Right-hand bearing of a drone's tilting camera. The servo's lead leaves the camera through it.

Requirements, with distances in mm outward along the tilt axis from the camera's middle:
- The camera's wall lies from 11.0 to 12.2 and has a 6.2 bore. It turns 90° on this part.
- The yoke's arm lies from 12.7 to 14.0 and has a 6.24 bore. The part must hold there without screw or glue.
- A cover has two pins that end at 15.2, 4.4 from the axis.
- The lead is 1.0 thick. It is already threaded through both bores, with its plug on, when this part goes in from outside. The plug must not have to pass through the part.
- The load is half the weight of a 7 g camera.
- Dry use, no lubrication in service.
- 60,000 are needed a year.

The lead decides the shape. Since the plug is already through, a closed bush could not be put on, so this one has a 1.2 mm slit along its whole length and slips over the 1.0 mm lead from the side.

The slit also does the fastening. Where it sits in the yoke the bush is 6.44 mm across, 0.2 mm more than the bore. Pressing it in closes the slit, and its spring holds it. A short cone leads into this larger part. The journal ahead of it is 6.0 mm and runs in the camera's wall.

A 10 mm flange sets the depth, and the cover's pins stand 0.2 mm behind it. The 4 mm bore flares at the outer end, where the lead bends away. Acetal is springy enough for the press fit and slides dry on the camera's wall. It is injection moulded and gated at the flange.

CAD program (build123d, mm):

```python
"""Pivot bush. z runs outward along the tilt axis, from the camera's middle. It is slit, so that it slips over the lead and springs into the yoke's bore."""

import math
from build123d import *

WALL = 1.2
RIB = 1.0
CAM_HALF = 12.2
JOURNAL_D = 6
FLANGE_D = 10
DRUM_IN = 12.6
DRUM_FLOOR = 14
CUT = Mode.SUBTRACT


def tan(angle):
    return math.tan(math.radians(angle))


def level(z):
    return Plane.XY.offset(z)


def corners(u0, u1, v0, v1):
    return [(u0, v0), (u1, v0), (u1, v1), (u0, v1)]


def inset(points, by):
    """An anticlockwise outline, moved inward."""
    moved = []
    for k, point in enumerate(points):
        here = Vector(point)
        a, b = (here - Vector(points[k - 1])).normalized(), (Vector(points[(k + 1) % len(points)]) - here).normalized()
        there = here + Vector(-a.Y - b.Y, a.X + b.X) * (by / (1 + a.dot(b)))
        moved.append((there.X, there.Y))
    return moved


def profile(plane, points, radius=0):
    with BuildSketch(plane) as sketch:
        Polygon(*points, align=None)
        if radius:
            fillet(sketch.vertices(), radius)
    return sketch.sketch


def prism(plane, points, height, draft=0, radius=0):
    """An extrusion that narrows by its draft as it leaves the plane."""
    with BuildPart() as body:
        if draft:
            shrink = abs(height) * tan(draft)
            end = profile(plane.offset(height), inset(points, shrink), radius and max(radius - shrink, 0.2))
            loft([profile(plane, points, radius), end], ruled=True)
        else:
            extrude(profile(plane, points, radius), amount=height, dir=plane.z_dir)
    return body.part.solid()


def turned(points, plane=Plane.XY, start=0, angle=360):
    """A (radius, height) outline, revolved about the plane's normal."""
    with BuildPart() as body:
        revolve(profile(Plane.XZ, points), Axis.Z, angle)
    return body.part.solid().rotate(Axis.Z, start).moved(plane.location)


start, r = CAM_HALF - WALL - 0.2, JOURNAL_D / 2
with BuildPart() as bush:
    add(turned([(2, start), (r - 0.2, start), (r, start + 0.3), (r, DRUM_IN - 0.1), (r + 0.22, DRUM_IN + 0.2), (r + 0.22, DRUM_FLOOR), (FLANGE_D / 2, DRUM_FLOOR),
                (FLANGE_D / 2, DRUM_FLOOR + RIB), (2.4, DRUM_FLOOR + RIB), (2.06, DRUM_FLOOR + 0.4)]))
    add(prism(level(start), corners(-FLANGE_D, 0, -0.6, 0.6), 5, -0.6), mode=CUT)

result = bush.part
```
